- Driven crank of a robot claw: it swings one finger and, through teeth, turns a second crank the other way at equal speed.
- Datum: the servo's axis. The arm's direction is 0°.
- Servo horn: plastic, 20 mm across, with pilots for 2.5 mm tapping screws on a 14 mm circle. Their heads are 4.8 mm across.
- Finger pin: M3, 31 mm from the axis, free to turn.
- Second crank: axis 27 mm away, held within 0.15 mm. It gets the same tooth form, chosen here.
- The point of mesh travels from 88° to 156°, seen from the arm.
- Torque up to 0.49 N m, half of it passed on to the second crank.
- One per claw, 1,000 a year.

Equal speeds at 27 mm centres mean two pitch circles of 13.5 mm radius. Module 1.5 gives 18 whole teeth. Half the torque puts 0.245 / 0.0135 = 18 N on a tooth, or about 13 MPa at its root in 3 mm aluminium.

Only part of the circle is used, so I keep eight teeth, from 60° to 200°. That leaves at least one spare tooth beyond each end of the travel. The rest is a plain hub and a tapered arm.

The backlash is 0.15 mm. If the centres come 0.15 mm too close, they take up 2 × 0.15 × tan 20° = 0.11 mm, and the teeth still run free.

The blank is laser-cut from 3 mm sheet, the pin's hole reamed to 3.05 mm, and the flanks milled, as they slide on each other. Two countersunk screws hold it to the horn, each taking 0.49 / 0.014 = 35 N. The root circle leaves 2.2 mm of metal outside their heads.

The part in CadQuery (millimetres):

```python
"""Drive crank."""

import math
import cadquery as cq

M3_FIT = 3.05  # reamed where an M3 screw is a pivot
TAPPING_HOLE = 2.7
TAPPING_HEAD = 4.8
PATTERN_R, PATTERN_BORE = 7, 8  # standard servo horn pattern: four holes on a 14 circle
CLAW_T = 3
MODULE, TEETH, PRESSURE_ANGLE, BACKLASH = 1.5, 18, 20, 0.15
SECTOR_TEETH, SECTOR_FROM = 8, 50  # teeth on each crank; angle of the idler's first one from its arm
CRANK_L, CRANK_ROOT_W, CRANK_END_R = 31, 10.5, 4.75
GEAR_Y = MODULE * TEETH / 2
GEAR_ROOT_R, GEAR_TIP_R = GEAR_Y - 1.25 * MODULE, GEAR_Y + MODULE


def polar(radius, degrees):
    return radius * math.cos(math.radians(degrees)), radius * math.sin(math.radians(degrees))


PATTERN = [polar(PATTERN_R, 90 * k) for k in range(4)]


def gap_angle(radius):
    """Half the angle of the gap between two involute teeth, at that radius."""
    involute = lambda angle: math.tan(angle) - angle
    pressure = math.radians(PRESSURE_ANGLE)
    roll = math.acos(min(GEAR_Y * math.cos(pressure) / radius, 1))
    return math.degrees(math.pi / (2 * TEETH) + BACKLASH / (4 * GEAR_Y) - involute(pressure) + involute(roll))


def tooth_flank():
    """Three points of the involute beside a gap that lies about the x axis, from the base circle outward."""
    base = GEAR_Y * math.cos(math.radians(PRESSURE_ANGLE))
    return [polar(r, gap_angle(r)) for r in (base, (base + GEAR_TIP_R) / 2, GEAR_TIP_R + 0.2)]


def sector_teeth(side):
    """Angles of the teeth from the arm. side: 1 on the idler crank, -1 on the drive crank, whose teeth stand half a pitch further."""
    pitch = 360 / TEETH
    return [-side * (SECTOR_FROM + pitch * k + (pitch / 2 if side < 0 else 0)) for k in range(SECTOR_TEETH)]


def sector_gaps(side):
    teeth = sorted(sector_teeth(side))
    return [angle - 180 / TEETH for angle in teeth] + [teeth[-1] + 180 / TEETH]


def turned(point, degrees):
    x, y = point
    return polar(math.hypot(x, y), math.degrees(math.atan2(y, x)) + degrees)


def toothed_hub(side):
    """Hub with its sector of teeth."""
    gaps = sector_gaps(side)
    first, last = gaps[0], gaps[-1]
    flank = tooth_flank()
    other = [(x, -y) for x, y in flank]

    # a full round root for the cutter; the end gaps have half of it
    depth, half_width = flank[0][0] - GEAR_ROOT_R, flank[0][1]
    root_r = (depth**2 + half_width**2) / (2 * depth)
    half = math.atan2(half_width, root_r - depth) / 2
    root_x, root_y = GEAR_ROOT_R + root_r * (1 - math.cos(half)), root_r * math.sin(half)

    outline = (
        cq.Workplane("XY")
        .moveTo(*polar(GEAR_ROOT_R, last))
        .threePointArc(polar(GEAR_ROOT_R, (first + last) / 2 + 180), polar(GEAR_ROOT_R, first))
        .threePointArc(turned((root_x, root_y), first), turned(flank[0], first))
    )
    for before, after in zip(gaps, gaps[1:]):
        outline = (
            outline.threePointArc(turned(flank[1], before), turned(flank[2], before))
            .lineTo(*turned(other[2], after))
            .threePointArc(turned(other[1], after), turned(other[0], after))
        )
        if after != last:
            outline = outline.threePointArc(polar(GEAR_ROOT_R, after), turned(flank[0], after))
    outline = outline.threePointArc(turned((root_x, -root_y), last), polar(GEAR_ROOT_R, last)).close()

    tips = cq.Workplane("XY").circle(GEAR_TIP_R).extrude(CLAW_T)
    return outline.extrude(CLAW_T).intersect(tips)


side = -1

arm = (
    cq.Workplane("XY")
    .moveTo(0, -CRANK_ROOT_W / 2)
    .lineTo(CRANK_L, -CRANK_END_R)
    .threePointArc((CRANK_L + CRANK_END_R, 0), (CRANK_L, CRANK_END_R))
    .lineTo(0, CRANK_ROOT_W / 2)
    .close()
    .extrude(CLAW_T)
)

result = (
    toothed_hub(side)
    .union(arm)
    .faces(">Z")
    .workplane(origin=(0, 0, CLAW_T))
    .pushPoints([(0, 0)])
    .hole(PATTERN_BORE)
    .pushPoints([(CRANK_L, 0)])
    .hole(M3_FIT)
    .pushPoints(PATTERN[::2])
    .cskHole(TAPPING_HOLE, TAPPING_HEAD, 90)  # the horn's screws lie flush
)
```
